The forearm of our desk-top arm is a pair of these, set 17 mm apart, working between upper arm plates 22.4 mm apart. Design one that suits either side. The elbow pivot is the datum, with forward positive.

All pivots are M3 screws on the centreline:
- the elbow, at 0;
- the rod of the elbow cylinder, at -33;
- the gripper cylinder's cradle, at 15.

A spacer between the plates has a tenon 5.5 mm long and 2.5 mm thick, lying along the centreline at -16.5. In front, a level palm plate 2.5 mm thick starts at 85. It has slots for you, open at its rear and ending at 93.

The elbow cylinder gives up to 10.3 N at its pin, shared by the two plates. Keep the weight down, since it hangs at the end of the arm. We need 40,000 a year.

The space between the upper arm plates leaves 2.7 mm a side, so 2.5 mm plywood runs with 0.2 mm of play. It is laser-cut, and symmetrical about its centreline, so one shape serves left and right.

The plate is a 12 mm wide bar with round ends, from -38 to 101. At the elbow the cylinder's moment is 10.3 × 33 = 340 N·mm, half to each plate. Across the 3.2 mm pivot hole that gives 170 × 6 / 353 = 2.9 MPa, which is low for plywood. The bar can stay this slim.

The front end has a slot 8 mm deep and 2.7 mm wide, ending at 93, where it meets the palm's slot. Its mouth flares so that the palm slides in easily.

The spacer's mortise is 5.7 x 2.7 mm, with 0.2 mm each way for sheet scatter and glue. It lies on the centreline, where bending stress is least.

The model, in CadQuery:

```python
"""Forearm plate."""

import cadquery as cq

PLY = 2.5           # model makers' basswood plywood
PLAY = 0.2          # added to the slot's width and to the mortise each way
SLOT = PLY + PLAY   # mortises and halving slots take the thickest sheet and a glue line
LEAD_IN = 0.4       # at the mouths of halving slots
PIVOT_D = 3.2       # turns on a 3 mm screw
SMALL_TENON = 5.5
ARM_W, ARM_END = 12, 5
TAIL_L, FORE_L, FORE_PIVOT = 33, 101, 15        # from the elbow: plunger's pin, front end, gripper cradle's pivot
CROSS_AT = 16.5
PALM_REAR = 85
PALM_LAP = (PALM_REAR + FORE_L) / 2


def halving(mouth, depth):
    """Slot for a crossing plate, running back from its mouth at the front end."""
    y = SLOT / 2
    side = [(mouth + 1, y + LEAD_IN), (mouth, y + LEAD_IN), (mouth - LEAD_IN, y), (mouth - depth, y)]
    points = side + [(u, -v) for u, v in reversed(side)]
    return cq.Workplane("XY").polyline(points).close().extrude(PLY)


start, end = -TAIL_L - ARM_END, FORE_L

plate = (
    cq.Workplane("XY")
    .moveTo((start + end) / 2, 0)
    .slot2D(end - start, ARM_W)
    .moveTo(-CROSS_AT, 0)
    .rect(SMALL_TENON + PLAY, SLOT)
    .pushPoints([(-TAIL_L, 0), (0, 0), (FORE_PIVOT, 0)])
    .circle(PIVOT_D / 2)
    .extrude(PLY)
    .cut(halving(FORE_L, FORE_L - PALM_LAP))
)

result = plate
```
